Toggle links, used in pairs, carry a cylinder's push to the jaws of an axle clamp. Each clamp has four and each machine has two clamps, so 80 links a year.

Datum: the pin in the cylinder's crosshead. The pin in the jaw lies 77.5 mm away. Both pins are 12 mm and parallel. In one link of each pair a pin is pressed in by a seat of 12.03 mm, 6 mm long under its head. In the other link it must slip through at 11.96 mm. The links run on both sides of a jaw and crosshead 25.4 mm thick. The clamp's side plates stand 25.4 mm further out on each side, and the pins' 4 mm heads need their share of that.

At the crosshead the two pairs sit 44 mm apart and must not touch.

A pair is pressed with up to 3.7 kN, about every 40 s.

Pressed only along its length, a link can be a flat bar with two eyes. I cut it by laser from 6.35 mm C45 as a slot shape, 26 mm wide and 103.5 mm long. The laser leaves the holes small and their rims hard, and a reamer alone would follow them wherever they lie. So a carbide end mill first opens both, and they are reamed to 12 mm in the same clamping, 77.5 mm apart to within 0.02 mm: the second link has only 12 - 11.96 = 0.04 mm of play to slip over two pressed pins. One size then serves as press fit and slip fit, because the pin has the step, and all eight links are alike.

Half of 3.7 kN is 1.85 kN a link. In the hole that is 1,850 ÷ (12 x 6.35) = 24 N/mm², and beside the hole 1,850 ÷ (14 x 6.35) = 21 N/mm². C45 is chosen for the holes, which must keep the pressed pins tight.

The thickness takes in the pin's 6 mm press seat. With 0.3 mm of play and the pin's head, it leaves about 15 mm to the side plate. At 26 mm wide, links on neighbouring pins stay 18 mm apart.

CAD program (build123d, mm):

```python
"""Jaw link."""

from collections import namedtuple
from build123d import *

Pin = namedtuple("Pin", "d grip head groove slot clip seat press")
T6 = 6.35
JAW_T = 25.4
LINK_L = 77.5
LINK_W = 26
END_PLAY = 0.3
LINK_PIN = Pin(12, JAW_T + 2 * T6 + 3 * END_PLAY, 17, 11.5, 1.1, 1, 6, 0.03)


def pierce(spots, d):
    """Holes along z, right through the piece that is being built."""
    with Locations(*spots):
        Hole(d / 2)


with BuildPart() as part:
    with BuildSketch():
        SlotCenterPoint((LINK_L / 2, 0), (LINK_L, 0), LINK_W)
    extrude(amount=T6)
    pierce([(0, 0), (LINK_L, 0)], LINK_PIN.d)

result = part.part
```
